- Joins one lead of each of two thyristors to a brass bush. The thyristors take alternate half-waves of 63 A.
- It lies on the front of a circuit board. Datum: the bush's axis, x to the right, y up.
- The bush's end is 7.4 mm across. An M4 screw with a 9 mm washer presses the link on it.
- The leads, 1.2 x 0.6 mm, come through the board at (5.3, -3.8) and (5.3, 10.5) and are soldered.
- Metal at another potential lies in the same plane: round-ended fingers, 4.8 mm wide, about leads at (10.7, 4.5) and (10.7, -9.8); a gate lead at (-0.2, -9.8); and the next switch's link, from x = -8 leftward. Keep 2.9 mm from all of it.
- Fan-cooled air, 40 °C in the room.
- 18,000 pieces a year.

Each thyristor conducts half the time, so its lead carries 63/√2 = 45 A rms. A finger 4.8 mm wide in 1.5 mm copper has 7.2 mm², which gives 6.2 A/mm² over a few millimetres, with a cooled bush at the other end.

Clearance sets the outline. The fingers lie between those of the opposite link, and their ends are rounded about the lead holes. That leaves 3.2 mm; a square end would come within 2.3 mm. Between the fingers the edge is cut back to x = 4.5, which keeps 3.8 mm from the opposite finger. On the left the rim reaches 5 mm from the screw's axis: enough under the 9 mm washer, and 3.0 mm from the next switch.

The lead holes are 1.7 mm and the screw hole 4.5 mm.

ETP copper is chosen for conductivity and tinned for soldering. At 18,000 a year a flat outline with three holes belongs in a piercing and blanking die.

CAD program (CadQuery, mm):

```python
"""Line link. Joins the cathode of the thyristor on an insulating pad (PADDED_ROW) and the anode of the one without (BARE_ROW) to the bush.

The origin lies 8 mm to the right of the bush's axis, midway between this link's leads and the opposite link's; z = 0 lies on the board.
"""

import cadquery as cq

RIB_W = 14
LEAD_PITCH = 5.45
LEAD_RISE = 2.7
CRANK = 6
PAD_T = 0.6
FILM_T = 0.1
PADDED_ROW, BARE_ROW = RIB_W / 2 + PAD_T + 2 * FILM_T + LEAD_RISE, -RIB_W / 2 - FILM_T - LEAD_RISE
LINE_ROWS = (BARE_ROW + CRANK, PADDED_ROW)
COPPER_T = 1.5
LEAD_HOLE = 1.7
FINGER_W = 4.8
LINK_WAIST = 3.5
LINK_RIM = 5
BUSH_X = -8
CLEAR = {3: 3.4, 4: 4.5, 5: 5.5, 8: 9}


def outline(corners):
    """A face through corners (u, v) or (u, v, radius)."""
    points = [c[:2] for c in corners]
    sketch = cq.Sketch().polygon(points + points[:1])
    for c in corners:
        if len(c) > 2 and c[2]:
            sketch = sketch.vertices(cq.selectors.NearestToPointSelector((c[0], c[1], 0))).fillet(c[2]).reset()
    return sketch


def finger(side, row):
    """The corners of a copper finger from a link's waist out round the lead in row, counter-clockwise; side is -1 for this link, 1 for the opposite one."""
    root, tip, half, end_r = side * LINK_WAIST, side * (LEAD_PITCH - FINGER_W) / 2, side * FINGER_W / 2, FINGER_W / 2 - 0.1
    return [(root, row + half, 0.8), (tip, row + half, end_r), (tip, row - half, end_r), (root, row - half, 0.8)]


def line_link_blank():
    """Corners (x, y, radius) and holes (x, y, diameter)."""
    back = [(BUSH_X, LINE_ROWS[1] + FINGER_W / 2, 2), *[(BUSH_X - LINK_RIM, s * (LINK_RIM - 1), 4) for s in (1, -1)]]
    return finger(-1, LINE_ROWS[0]) + finger(-1, LINE_ROWS[1])[:3] + back, [(BUSH_X, 0, CLEAR[4])] + [(-LEAD_PITCH / 2, y, LEAD_HOLE) for y in LINE_ROWS]


def copper_stamping(corners, holes):
    stamping = cq.Workplane("XY").placeSketch(outline(corners)).extrude(COPPER_T)
    for x, y, d in holes:
        stamping = stamping.pushPoints([(x, y)]).circle(d / 2).cutThruAll()
    return stamping


result = copper_stamping(*line_link_blank())
```
